Upright plate on the end of a robot's ram; the vertical arm slides on its front. x from the middle, z from a datum 203 mm below the ram's axis.

- Ram flange behind: M12 threads x 0, ±65, z 164, 242; 12 mm dowels (±65, 203). Braces: M6, x ±101, z 329, 369, 409.
- Guide blocks in front, 98 long: M8 at ±20 about (±80, 60) and (±80, 475). The arm hides their front.
- Belt clamp in front: M10, x 15, z 495, 525.
- Drive behind: 70 mm pinion passes at (9, 390), retracts 8 mm in +x; M10 threads x −1, 37, z 314, 466.
- Switches: M12×1, x −40, z 13, 498.
- Side faces x ±115: right, M8 at z 430, 515; left, M6 at z 135, 215.
- Stopping the lowered arm tilts it with 2.7 kN m; the rack pulls up to 7.6 kN.
- Needed: 100 a year.

Guides, drive and flange all take their alignment from this plate, so it is milled from S235 plate and its edges are drilled in a jig.

Width is set by the side faces: 230 mm. A height of 540 mm holds the lower switch and the full length of the upper blocks. It is 25 mm thick, so an M12 head sinks 13 mm and still clamps 12 mm.

Screws into the blocks and the belt clamp enter from behind, because the arm covers the front. Those into the flange and braces enter from the front, before the arm is hung, and sit sunk so that the arm clears them.

The pinion's slot is 92 × 76 mm: pinion, 8 mm of movement and a little clearance. It is the largest cut-out. The tilting moment puts 2,700 / 0.415 = 6.5 kN on the upper blocks, 85 mm above the slot's middle. That gives 550 N m on (230 − 92) × 25² / 6 = 14,400 mm³, about 38 MPa without counting the braces. Still without them, the worst place is the flange's upper screws, 233 mm below the upper blocks' middle: 1,520 N m on (230 − 3 × 20) × 25² / 6 = 17,700 mm³, about 86 MPa. S235 of this thickness yields at 225 MPa, and the braces relieve both sections.

The model, in CadQuery:

```python
"""Nose plate."""

import math
import cadquery as cq


def pm(half, middle=0):
    return [middle - half, middle + half]


def row(first, pitch, count):
    return [first + k * pitch for k in range(count)]


def around(centres, pattern):
    return [(x + dx, y + dy) for x, y in centres for dx, dy in pattern]


def pairs(xs, ys):
    return [(x, y) for x in xs for y in ys]


GRIND = 0.5
PITCH = {3: 0.5, 4: 0.7, 5: 0.8, 6: 1, 8: 1.25, 10: 1.5, 12: 1.75, 16: 2, 24: 3}
CLEARANCE = {3: 3.4, 4: 4.5, 5: 5.5, 6: 6.6, 8: 9, 10: 11, 12: 13.5, 16: 17.5}
COUNTERBORE = {4: (8, 4.5), 5: (10, 5.5), 6: (11, 7), 8: (15, 9), 10: (18, 11), 12: (20, 13)}
FLANGE_BLOCK = dict(size=30, w=90, h=42, length=98, holes=pairs(pm(26), pm(36)), m=10, thread=14)  # HGW30CC
TALL_BLOCK = dict(size=30, w=60, h=45, length=98, holes=pairs(pm(20), pm(20)), m=8, thread=10)  # HGH30CA
TRAVEL_A_TURN = 200
PINION_R = TRAVEL_A_TURN / 2 / math.pi
RACK_HOLE_X = -17
DOWEL = (12, 30)
DOWEL_PLAY = 0.02
PEDESTAL_H = 535
BEAM_H = 200
BEAM_TOP = PEDESTAL_H + BEAM_H
PAD_T = 15 - GRIND
CARRIAGE_Z, CARRIAGE_T = BEAM_TOP + PAD_T + FLANGE_BLOCK["h"], 24
RISER_H = 26
RAM_H = 150
RAM_Z = CARRIAGE_Z + CARRIAGE_T + RISER_H + FLANGE_BLOCK["h"] + PAD_T + RAM_H / 2
SHELF_T = 15
FLANGE_SCREWS, FLANGE_DOWELS = pairs((-65, 0, 65), pm(39)), pairs(pm(65), [0])
BRACES_X, BRACE_SCREWS_Z = pm(101), row(36, 40, 3)
NOSE_W, NOSE_H, NOSE_T, NOSE_Z = 230, 540, 25, 770
Z_RAILS_X = pm(80)
NOSE_BLOCKS = pairs(Z_RAILS_X, (60, 475))
Z_PITCH_X, Z_DRIVE_Z = -23, 390
Z_SWITCHES = pairs([Z_PITCH_X + RACK_HOLE_X], (13, 498))
CYLINDER_CLAMPS_Z = (430, 515)
BELT_X = 15
NOSE_ANCHOR_Z = 508
NOSE_ANCHOR_SCREWS = pairs([0], (-13, 17))
DRIVE_SLOTS = pairs((-10, 28), pm(76))
DRIVE_SLIDE = 8
PINION_WELL = (92, 76)
Z_DRIVE = (Z_PITCH_X + PINION_R, Z_DRIVE_Z)
Z_BRACKET_SCREWS_Z = (135, 215)


def counterbore(m):
    """Hole diameter, counterbore diameter and counterbore depth."""
    return (CLEARANCE[m], *COUNTERBORE[m])


def tap_blind(m, depth):
    """A blind thread, with the tap drill three pitches deeper."""
    core, floor = (m - PITCH[m]) / 2, -depth - 3 * PITCH[m]
    return turned([(0, 0), (m / 2, 0), (m / 2, -depth), (core, -depth), (core, floor), (0, floor - 0.6 * core)])


def turned(points):
    """A solid of revolution about z from (radius, z) points."""
    return cq.Workplane("XZ").polyline(points).close().revolve(360, (0, 0), (0, 1)).val()


def zx(points):
    """(x, z) points in the order of the ZX plane."""
    return [(z, x) for x, z in points]


NOSE_BLOCK_SCREWS = around(NOSE_BLOCKS, TALL_BLOCK["holes"])
NOSE_FLANGE_SCREWS, NOSE_DOWELS = (around([(0, RAM_Z - NOSE_Z)], pattern) for pattern in (FLANGE_SCREWS, FLANGE_DOWELS))
NOSE_BRACE_SCREWS = pairs(BRACES_X, [RAM_Z + RAM_H / 2 + SHELF_T - NOSE_Z + z for z in BRACE_SCREWS_Z])
NOSE_BELT_SCREWS = around([(BELT_X, NOSE_ANCHOR_Z)], NOSE_ANCHOR_SCREWS)


def make_nose_plate():
    t = NOSE_T
    front = cq.Workplane("XZ")
    back = cq.Workplane("ZX", origin=(0, t, 0))
    right = cq.Workplane("YZ", origin=(NOSE_W / 2, 0, 0))
    left = cq.Workplane("ZY", origin=(-NOSE_W / 2, 0, 0))
    clamp_thread = tap_blind(8, 18)
    bracket_thread = tap_blind(6, 14)

    plate = (
        cq.Workplane("XZ")
        .center(0, NOSE_H / 2)
        .rect(NOSE_W, NOSE_H)
        .extrude(-t)
        .edges("|Y")
        .fillet(5)
    )
    plate = (
        plate.copyWorkplane(front)
        .pushPoints([(Z_DRIVE[0] + DRIVE_SLIDE / 2, Z_DRIVE[1])])
        .slot2D(*PINION_WELL)
        .cutThruAll()
    )
    plate = plate.copyWorkplane(back).pushPoints(zx(NOSE_BLOCK_SCREWS)).cboreHole(*counterbore(8))
    plate = plate.copyWorkplane(back).pushPoints(zx(NOSE_BELT_SCREWS)).cboreHole(*counterbore(10))
    plate = plate.copyWorkplane(back).pushPoints(zx(NOSE_DOWELS)).hole(DOWEL[0] + DOWEL_PLAY)
    plate = plate.copyWorkplane(front).pushPoints(NOSE_FLANGE_SCREWS).cboreHole(*counterbore(12))
    plate = plate.copyWorkplane(front).pushPoints(NOSE_BRACE_SCREWS).cboreHole(*counterbore(6))
    plate = plate.copyWorkplane(back).pushPoints(zx(around([Z_DRIVE], DRIVE_SLOTS))).hole(10)
    plate = plate.copyWorkplane(back).pushPoints(zx(Z_SWITCHES)).hole(12)  # M12 x 1
    plate = (
        plate.copyWorkplane(right)
        .pushPoints(pairs([t / 2], CYLINDER_CLAMPS_Z))
        .cutEach(lambda loc: clamp_thread.moved(loc), True)
    )
    plate = (
        plate.copyWorkplane(left)
        .pushPoints(pairs(Z_BRACKET_SCREWS_Z, [t / 2]))
        .cutEach(lambda loc: bracket_thread.moved(loc), True)
    )
    return plate


result = make_nose_plate()
```
